Torque from a sealed gearmotor reaches a pool robot's wheel through this pinion, at 125 rpm: 0.75 N m rated, 1.9 N m at peak. Stations run outward from the inner face of the side plate. The wheel's internal ring gear, module 2, 60 teeth, 20°, lies between 19.5 and 27.5 mm with its axis 43 mm away; its tooth gaps are 0.2 mm wider than nominal and closed at the outer end. The side plate offers a plain bearing from 0 to 19.2 mm, tapering from 16.3 mm at the outer end to 15.9 mm. The motor's 8 mm shaft ends at -21 mm and has a cross pin at -26 mm, 14 mm long and up to 3.35 mm thick; its seal housing ends at -33.5 mm. Between -18 and -15 mm the chassis has a 16 mm hole. All of it runs in sandy pool water, two to a robot, 40,000 a year.

43 mm between axes and 60 ring teeth fix 17 teeth. Acetal runs wet without grease, and moulding gives teeth, journal and fork in one piece.

The teeth are 7.2 mm wide and 0.2 mm thin, which makes 0.4 mm backlash with the ring, so that sand can pass. At peak, 1.9/0.017 = 112 N at the pitch circle puts about 102 N across a tooth near its tip, 4.15 mm above the root. With sharp corners at the root, the tooth would be only 2.94 mm thick there: 6 x 102 x 4.15/(7.2 x 2.94²) = 41 MPa, before the notch effect of the corners, which acetal bears badly under repeated load. So one arc of 1.3 mm radius rounds the bottom of each tooth gap. The tooth is then weakest 3.41 mm below the load, where it is 3.25 mm thick: 6 x 102 x 3.41/(7.2 x 3.25²) = 27 MPa, with a far milder notch effect. The arc still clears the ring's teeth.

The side plate carries the gear's side load, 112/cos 20° = 119 N at peak. This acts about 4.4 mm outside the bearing, so the journal tilts in its clearance until the fork rests on the motor's shaft, with about 119 x 4.4/45 = 12 N. The bearing has to hold against both, 119 + 12 = 131 N. The journal starts at 16 mm and tapers with the bearing, with about 0.15 mm clear all round, and stays thin enough for the chassis hole.

Its inner end is a fork with an 8.5 mm bore, which sits loosely on the shaft and takes its torque from the cross pin. At peak each prong sees 1.9/(2 x 0.0057) = 167 N, about 21 MPa under the pin.

The ring gear's closed tooth ends keep the pinion in, so it needs no clip. Pockets from the outer end keep the walls thin.

The part in CadQuery (millimetres):

```python
"""Drive pinion. The side plate carries it. Its fork sits loosely on the motor's shaft, and takes its torque from the cross pin."""

import math
import cadquery as cq

WALL = 3
DRAFT = 0.6
PLATE_X = 160
MODULE = 2
PINION_TEETH = 17
BACKLASH = 0.4
GEAR_IN = 19.5
GEAR_OUT = 27.5
JOURNAL_D = 16
MOTOR_X = 112
SHAFT_D = 8
DRIVE_SHAFT = 27
CROSS_PIN = 3
CROSS_PIN_FREE = 3.35
CROSS_PIN_AT = 22
SEAL_T = 5
SEAL_SEATS = (3.5, 9)


def lean(length, degrees=DRAFT):
    return length * math.tan(math.radians(degrees))


def polar(r, degrees):
    return r * math.cos(math.radians(degrees)), r * math.sin(math.radians(degrees))


def post(d, z0, z1, draft=DRAFT):
    """A round body, d across at z0, that narrows toward z1 (a negative draft widens it)."""
    h = abs(z1 - z0)
    return cq.Workplane(obj=cq.Solid.makeCone(d / 2, d / 2 - lean(h, draft), h, cq.Vector(0, 0, z0), cq.Vector(0, 0, z1 - z0)))


def gear_face(teeth, inner, outer, thickness):
    """Involute teeth of 20 degrees, the first on the x axis. One arc rounds the bottom of each gap."""
    pitch = MODULE * teeth / 2
    base, involute = pitch * math.cos(math.radians(20)), lambda a: math.tan(a) - a
    half = lambda r: math.degrees(thickness / 2 / pitch + involute(math.radians(20)) - involute(math.acos(min(base / r, 1))))
    foot = max(inner, base)
    gap = math.radians(180 / teeth - half(inner))
    root = inner * math.cos(gap) / (1 - math.sin(gap))  # here the arc runs into the flanks
    middle = (foot + outer) / 2
    profile = cq.Workplane("XY", origin=(0, 0, GEAR_IN)).moveTo(*polar(root, -half(root)))
    for a in (360 * k / teeth for k in range(teeth)):
        at = lambda r, s: polar(r, a + s * half(r))
        profile = (
            profile.lineTo(*at(foot, -1))
            .threePointArc(at(middle, -1), at(outer, -1))
            .lineTo(*at(outer, 1))
            .threePointArc(at(middle, 1), at(foot, 1))
            .lineTo(*at(root, 1))
            .threePointArc(polar(inner, a + 180 / teeth), polar(root, a + 360 / teeth - half(root)))
        )
    return profile.close()


def pinion_head():
    """It runs between the side plate's bearing and the closed ends of the ring gear's teeth, which keep the pinion in."""
    return (
        gear_face(PINION_TEETH, MODULE * (PINION_TEETH / 2 - 1.25), MODULE * (PINION_TEETH / 2 + 1), math.pi * MODULE / 2 - BACKLASH / 2)
        .extrude(GEAR_OUT - 0.8 - GEAR_IN)
        .cut(post(23, GEAR_IN + WALL, GEAR_OUT, draft=-1))
    )


face = MOTOR_X - PLATE_X
mouth, floor = face + SEAL_SEATS[1] + SEAL_T + 1.5, face + DRIVE_SHAFT + 1

# The fork's slot for the cross pin widens toward the mouth
slot_end = face + CROSS_PIN_AT + CROSS_PIN / 2 + 0.8
slot_half = (CROSS_PIN_FREE + 0.05) / 2
mouth_half = slot_half + lean(slot_end - mouth)
slot = (
    cq.Workplane("XZ")
    .polyline([(-mouth_half, mouth), (mouth_half, mouth), (slot_half, slot_end), (-slot_half, slot_end)])
    .close()
    .extrude(JOURNAL_D, both=True)
)

pinion = (
    pinion_head()
    .union(post(JOURNAL_D, GEAR_IN, mouth))
    .cut(post(SHAFT_D + 0.5, floor, mouth, draft=-DRAFT))
    .cut(post(SHAFT_D + 2, mouth, mouth + 1, draft=45))
    .cut(post(9, floor + WALL, GEAR_OUT, draft=-DRAFT))
    .cut(slot)
)

result = pinion
```
